The spindle bore of a lathe's driven tool holder is open at the rear. We need a cover that keeps coolant and chips out and grease in. Bearing thrust goes into the housing, so the cover carries none.

Take the housing's flat end face as datum, centred on the spindle. A recess in it, 44 mm across and 1.2 deep, holds a 41 x 1.5 mm O-ring for the cover to squeeze. Three turning parts stand out of the bore: the bearing's cage, 32.6 mm across, by 0.5 mm; its inner ring, 28.1 across, by 2; and a lock nut, 25 across, by 10.

The face reaches 37.5 mm to each side of the axis and 34.5 below it. Threads may run 6.5 mm into it. The holder's length limit leaves 27.5 mm behind the face. Fitters reach the lock nut and a gear shim through this opening, so the cover must come off. Quantity: 1,000 a year.

With no thrust to carry, the cover only has to clear the turning parts and press on the O-ring. It is a round cap, turned from C45 bar on both sides, drilled, and blackened as a light guard against rust.

The hollow is 32 mm across and 11 deep, which leaves 1 mm behind the lock nut. The 32.6 mm bearing cage would not enter it, so the first 1.5 mm is opened to 37. The end wall is 1.5 mm thick and the whole cap 12.5 high, well within the 27.5 allowed.

A flat rim, 62 mm across and 3 thick, seats metal to metal and squeezes the 1.5 mm ring into its 1.2 mm recess, by 20%. Six M5 x 8 button screws hold it, with 5 mm in the thread. On a 52 mm circle their threads stay 1.5 mm outside the ring's recess, and their 9.5 mm heads clear the 40 mm boss by 1.25.

The model, in FreeCAD:

```python
"""Rear cover."""

import math

import FreeCAD as App
import Part
from FreeCAD import Vector

LENGTH = 83
END = LENGTH / 2
CAP_END, CAP_D, CAP_T, CAP_BOSS, CAP_ROUND = 54, 62, 3, 40, 2.5
CAP_H = CAP_END - END
CAP_MOUTH, CAP_BORE, CAP_WALL = 37, 32, 1.5
REAR_SCREWS = (26, 6, 0)
REAR_HOLE = 5.5

flange = Part.makeCylinder(CAP_D / 2, CAP_T)
flange = flange.makeChamfer(0.3, [e for e in flange.Edges if isinstance(e.Curve, Part.Circle)])

boss = Part.makeCylinder(CAP_BOSS / 2, CAP_H)
boss = boss.makeFillet(CAP_ROUND, [e for e in boss.Edges if e.CenterOfMass.z > CAP_H - 0.01])

mouth = Part.makeCylinder(CAP_MOUTH / 2, CAP_T - CAP_WALL)
bore = Part.makeCylinder(CAP_BORE / 2, CAP_H - CAP_WALL)
cover = flange.fuse(boss).cut(mouth.fuse(bore))

radius, count, start = REAR_SCREWS
for i in range(count):
    angle = math.radians(start + i * 360 / count)
    position = Vector(radius * math.cos(angle), radius * math.sin(angle), -1)
    cover = cover.cut(Part.makeCylinder(REAR_HOLE / 2, CAP_T + 2, position))

result = cover.removeSplitter()
Part.show(result)
```
